- Sits between a robot's forearm and its wrist fork, centres one on the other, and supports the front end of a hollow drive shaft.
- Datum: z = 0 at the fork's rear face, positive into the fork.
- Forearm: front face at z = −8, bore 92.
- Fork: bore 50, 18 deep; flange within 120 × 110.
- Four M6 screws run from the fork into the forearm at (±24, ±48), through this part.
- Bearing 6903 (17 × 30 × 7) on the shaft, at z = 7 to 14. Another bearing locates the shaft, so this one must be free to move by 1 forward.
- A bevel gear's back lies at z = 18; its shaft is 17.
- The joint passes 240 N m in bending and 140 N m in torsion.
- Yearly need: 40.

Three diameters have to share one axis: the forearm's 92, the fork's 50 and the bearing's 30. Turning does that, from a sawn piece of 6061-T6 flat bar.

A flange 8 thick fills the gap between forearm and fork. It is only clamped, so bending and torsion pass through it as pressure and friction. The 126 disc is trimmed to the fork's 120 × 110, and the four screws pass in 6.6 holes.

At the rear a 91.96 spigot, 5 long, enters the forearm. At the front a 49.96 spigot reaches z = 17. That stays 1 short of both the fork's floor and the gear.

The bearing's seat is a plain 30 bore, open from the rear, so the shaft with its bearing slides in. It ends at z = 15, 1 beyond the bearing, which gives the float. A lip with a 27 hole closes it and lets the 17 shaft through.

The model, in CadQuery:

```python
"""Shaft carrier."""

import cadquery as cq


def corners(x, y):
    return [(x, y), (-x, y), (-x, -y), (x, -y)]


CLEAR = {2: 2.4, 2.5: 2.9, 3: 3.4, 4: 4.5, 5: 5.5, 6: 6.6, 8: 9, 10: 11, 12: 13.5, 16: 17.5, 20: 22, 24: 26}
BEARINGS = {608: (8, 22, 7), 6000: (10, 26, 8), 6002: (15, 32, 9), 6012: (60, 95, 18), 6204: (20, 47, 14), 6205: (25, 52, 15), 6808: (40, 52, 7), 6900: (10, 22, 6), 6903: (17, 30, 7)}
LEAD = 0.5  # lead-in chamfer
SLIP = 0.04  # play of a pilot in its seat
FORK_REAR = -208
CARRIER = 8
CHEEK_OUT = 60
FORK_EAR = (32, 55)
FORK_SCREWS = corners(24, 48)
APEX_5 = -159
MITRE_BACK = 31

seat = BEARINGS[6903][1] / 2
pilot = (92 - SLIP) / 2
boss = (50 - SLIP) / 2
back = -CARRIER - 5
front = APEX_5 - MITRE_BACK - FORK_REAR - 1

carrier = (
    cq.Workplane("XZ")
    .polyline([
        (seat, back + LEAD),
        (seat + LEAD, back),
        (pilot - LEAD, back),
        (pilot, back + LEAD),
        (pilot, -CARRIER),
        (63, -CARRIER),
        (63, 0),
        (boss, 0),
        (boss, front - LEAD),
        (boss - LEAD, front),
        (13.5, front),
        (13.5, front - 2),
        (seat, front - 2),
    ])
    .close()
    .revolve(360, (0, 0, 0), (0, 1, 0))
)
carrier = carrier.intersect(
    cq.Workplane("XY", origin=(0, 0, -20)).rect(2 * CHEEK_OUT, 2 * FORK_EAR[1]).extrude(60)
)
carrier = carrier.cut(
    cq.Workplane("XY").pushPoints(FORK_SCREWS).circle(CLEAR[6] / 2).extrude(-CARRIER)
)

result = carrier
```
